A rolling robot wears removable covers shaped like shoes. Each cover half hooks over the steel base plate, and one screw on each side keeps it from sliding off. The part wanted here receives that screw.

- It sits under the 5 mm plate, with its outer face level with the plate's straight side edge.
- The M4 screw comes in square to that edge, 6.5 mm below the plate's underside. Its tip ends 7.5 mm inside the edge.
- Nothing may hang more than 20 mm below the plate, where the cover ends.
- Load: 50 N along the edge, half of a hard tug at the cover.
- The screw is undone at every battery service, so the thread must last.
- Four per robot, 240 a year.

A short piece of flat bar does this job. It is S235 like the plate, so it can be welded on and coated together with it. Sawing gives the form, and one tapped hole finishes it.

The block is 10 mm thick across the edge, 20 mm along it and 12 mm high. The thread runs right through the 10 mm, so the screw's 7.5 mm of grip, nearly two diameters, is all in steel and the tip never meets a blind end. Steel threads also stand up to repeated service.

The hole lies 6.5 mm below the plate, which leaves 3.5 mm of metal under the M4 thread. The block ends 12 mm down, well inside the 20 mm allowed. A tug of 50 N at that depth bends the foot with 0.33 N m, or 0.5 MPa on the 10 x 20 mm section.

The part in CadQuery (millimetres):

```python
"""Shoe lug. Welded under the chassis; a screw from the side holds a shoe half to it."""

import cadquery as cq

CHASSIS_Z = 70
LUG_SIZE = (10, 20, 12)
SHOE_SCREW_Z = 63.5

result = (
    cq.Workplane("XY")
    .box(*LUG_SIZE)
    .translate((0, 0, -LUG_SIZE[2] / 2))
    .cut(
        cq.Workplane("YZ")
        .center(0, SHOE_SCREW_Z - CHASSIS_Z)
        .circle(4 / 2)
        .extrude(10, both=True)
    )
)
```
